This plate is the lower jaw that clamps a small quadcopter's four arms, and the floor of its nose. Take x forward from the controller's centre, in mm.

- M2 screws pass at (±12.75, ±12.75), (15.67, ±18.56) and (-17.03, ±17.65), and for a smaller controller at (±10, ±10).
- M2.5 screws pass at (20.7, ±12.3), (-21.25, ±10.5) and, for the camera cage's feet, (56.7, ±12.3).

The arms are 10 mm wide and lie on top. They leave the inner M2 screws at 63.3 and 131.1 degrees from the nose, and need support for 11 mm beyond those screws. Each motor lifts with 6 N, up to 57 mm outside the jaw. A heat sink hangs behind x = -30, so stay ahead of it. Keep it light. We need 500 a year and can't work carbon fibre.

The jaw has to take 6 x 57 = 342 N mm from an arm and still be light. Phenolic laminate, 2 mm thick, should do this at half the density of aluminium, and a router cuts any outline from sheet without tooling.

The outline follows the arms. Its edge is square to each arm 11 mm beyond the inner screw, so an arm pushed down in a hard landing bends over a straight line. In flight the arms bend up, over the upper jaw, and press their roots on this one. Between front and rear arms it draws in to 16.4 mm from the centreline, where nothing needs support. The tail ends at x = -25.4, clear of the heat sink.

The nose only ties the cage's feet to the jaw. Three pairs of slanted windows leave a 4.2 mm spine and struts about 4 mm wide, which brace it against sideways knocks. Screw holes are 2.2 and 2.7 mm, so all screws pass freely and clamp. Rims have a 0.3 mm chamfer against splintering.

The part in build123d (millimetres):

```python
"""Front plate. Lower jaw of the arm clamp, and floor of the nose."""

import math
from build123d import *

PLATE_T = 2
EDGE_CHAMFER = 0.3
CORNER_R = 1.2
WINDOW_R = 1.1
M2_CLEAR = 2.2
M25_CLEAR = 2.7
FRONT_MOTOR_X = 38.5
REAR_MOTOR_X = FRONT_MOTOR_X - 96
MOTOR_Y = 64
WIDE_PATTERN = 25.5
NARROW_PATTERN = 20
STUD = WIDE_PATTERN / 2
MID_POST = (-21.25, 10.5)
FRONT_ARM_ANGLE = math.degrees(math.atan2(MOTOR_Y - STUD, FRONT_MOTOR_X - STUD))
REAR_ARM_ANGLE = math.degrees(math.atan2(MOTOR_Y - STUD, REAR_MOTOR_X + STUD))
CLAMP_PITCH = 6.5
CLAMP_EDGE = [(22.2, 20.6), (13.6, 24.9), (7, 16.4, 2), (-4.6, 16.4, 2), (-15.6, 25), (-24.4, 17.3)]
FRONT_PLATE_TAIL = [(-25.5, 8), (-21, 4)]
FRONT_PLATE_EDGE = [(58, 7), (60.3, 9.5), (60.3, 12.3), (58.3, 14.9), (49.5, 14.9), (46.5, 13), (33.7, 13), (32, 14.5),
                    (26, 14.5, 3), (22.2, 18, 2), *CLAMP_EDGE, *FRONT_PLATE_TAIL]
NOSE_WINDOW = [(27.2, 8.1), (32.8, 2.1), (41.3, 2.1), (35.5, 8.1)]
NOSE_WINDOW_PITCH = 14
STACK_VENTS = [[(-9.6, 5.1), (-7.5, 2.5), (-0.2, 2.5), (0.1, 4.5), (-5, 9.9)],
               [(5, 2.5), (11.2, 2.5), (11.7, 5.3), (6.3, 7.8), (5, 5)]]
CAMERA_W = 20  # standard 20 mm flight camera, on M2 side screws
INSERT_PROUD = 0.2  # soft inserts in the cage's sides stand out this far and hold the camera
CAGE_T = 4.2
CAGE_Y = (CAMERA_W + CAGE_T) / 2 + INSERT_PROUD
LEG_SCREW_X = 20.7
FOOT_SCREW_X = 56.7


def mirrored(corners):
    """The same corners on the right side, in the opposite order."""
    return [(x, -y, *radius) for x, y, *radius in reversed(corners)]


def both_sides(*points):
    return [(x, side * y) for x, y in points for side in (1, -1)]


def square(pitch, x=0):
    return both_sides((x + pitch / 2, pitch / 2), (x - pitch / 2, pitch / 2))


def polar(centre, radius, angle):
    return (centre[0] + radius * math.cos(math.radians(angle)), centre[1] + radius * math.sin(math.radians(angle)))


def rounded(corners, radius=CORNER_R):
    """A sketch through the corners, each rounded by its own radius or by the general one."""
    points = [corner[:2] for corner in corners]
    area = sum(x0 * y1 - x1 * y0 for (x0, y0), (x1, y1) in zip(points, points[1:] + points[:1]))
    with BuildSketch() as sketch:
        Polygon(*(points if area > 0 else points[::-1]), align=None)
        for x, y, *own in corners:
            if r := own[0] if own else radius:
                fillet(sketch.vertices().sort_by_distance((x, y, 0))[0], r)
    return sketch.sketch


def symmetric(half, radius=CORNER_R):
    return rounded(half + mirrored(half), radius)


def window_pairs(*windows):
    return [rounded(corners, WINDOW_R) for window in windows for corners in (window, mirrored(window))]


def rim(part, end):
    """The outer edges of a flat piece's lower (0) or upper (-1) face."""
    return part.faces().sort_by(Axis.Z)[end].outer_wire().edges()


def both_rims(part):
    return rim(part, 0) + rim(part, -1)


STUDS = square(WIDE_PATTERN)
CLAMP_SCREWS = both_sides(polar((STUD, STUD), CLAMP_PITCH, FRONT_ARM_ANGLE), polar((-STUD, STUD), CLAMP_PITCH, REAR_ARM_ANGLE))
LEG_SCREW = (LEG_SCREW_X, CAGE_Y)
SANDWICH_SCREWS = both_sides(MID_POST, LEG_SCREW)
FOOT_SCREWS = both_sides((FOOT_SCREW_X, CAGE_Y))

nose_windows = [[(x + step * NOSE_WINDOW_PITCH, y) for x, y in NOSE_WINDOW] for step in (-1, 0, 1)]
with BuildPart() as plate:
    with BuildSketch():
        add(symmetric(FRONT_PLATE_EDGE))
        add(window_pairs(*nose_windows), mode=Mode.SUBTRACT)
        add(window_pairs(STACK_VENTS[0]), mode=Mode.SUBTRACT)
    extrude(amount=PLATE_T)
    chamfer(both_rims(plate), EDGE_CHAMFER)
    with Locations(*STUDS, *CLAMP_SCREWS, *square(NARROW_PATTERN)):
        Hole(M2_CLEAR / 2)
    with Locations(*SANDWICH_SCREWS, *FOOT_SCREWS):
        Hole(M25_CLEAR / 2)

result = plate.part
```
